168,000 of these a year, 56 to a rotor: the plates that stack up to the 85.1 mm steel core under a servo motor's magnets.

The pack is pressed on a knurled shaft seat of 25.04. Round it lie four rings of six magnets, each magnet 54° wide, 3 thick and 27.3 in outer radius. Each ring must stand 5° further round than the one before, to cancel the slots' pull. Three straight 3 mm rivets on radius 19, 120° apart, run through the whole pack. The magnets are glued, but something has to space them evenly while the glue sets. The core carries their flux and a peak torque of 22 Nm at up to 2,000 rpm. We can make one tool only, so all the plates have to be the same.

The flux in the core hardly changes as it turns, so thin electrical sheet isn't needed. Plain DC01, 1.52 thick, builds the length with 56 plates, and each passes on only 22 / 56 = 0.4 Nm.

The rim is 48.6 across, which is what the 3 mm magnets leave. Six nibs, 2.4 wide and 1.5 high, stand in the 6° gaps; a gap is 2.5 wide at the rim, so the magnets fit with little play.

One tool gives all four ring positions through two sets of three rivet holes. One set stands 2.5° off a nib, the other 7.5° off. With plates laid either way up, the nibs come to -7.5°, -2.5°, 2.5° and 7.5° from the rivets. The 3.1 holes let the rivets through. A compound die cuts bore and rim in one stroke, so they run true to each other.

The part in CadQuery (millimetres):

```python
"""Rotor plate."""

import cadquery as cq

POLES = 6
ROTOR_PLATE_T = 1.52
CORE_D = 48.6
CORE_BORE = 25
RIVET_R = 19
RIVET_HOLE = 3.1
MAGNET_STAGGER = 5
NIB_W, NIB_H, NIB_ROUND = 2.4, 1.5, 0.8  # six nibs space the magnets
RIVET_SETS = (MAGNET_STAGGER / 2, 360 / POLES + 1.5 * MAGNET_STAGGER)

nib = (
    cq.Workplane("XY")
    .rect(2 * NIB_H, NIB_W)
    .extrude(ROTOR_PLATE_T)
    .edges("|Z")
    .fillet(NIB_ROUND)
    .val()
)
nibs = (
    cq.Workplane("XY")
    .polarArray(CORE_D / 2, 0, 360, POLES)
    .eachpoint(lambda loc: nib.moved(loc))
)

plate = (
    cq.Workplane("XY")
    .circle(CORE_D / 2)
    .circle(CORE_BORE / 2)
    .extrude(ROTOR_PLATE_T)
    .union(nibs)
)
for first in RIVET_SETS:
    rivets = (
        cq.Workplane("XY")
        .polarArray(RIVET_R, first, 360, 3)
        .circle(RIVET_HOLE / 2)
        .extrude(ROTOR_PLATE_T)
    )
    plate = plate.cut(rivets)

result = plate
```
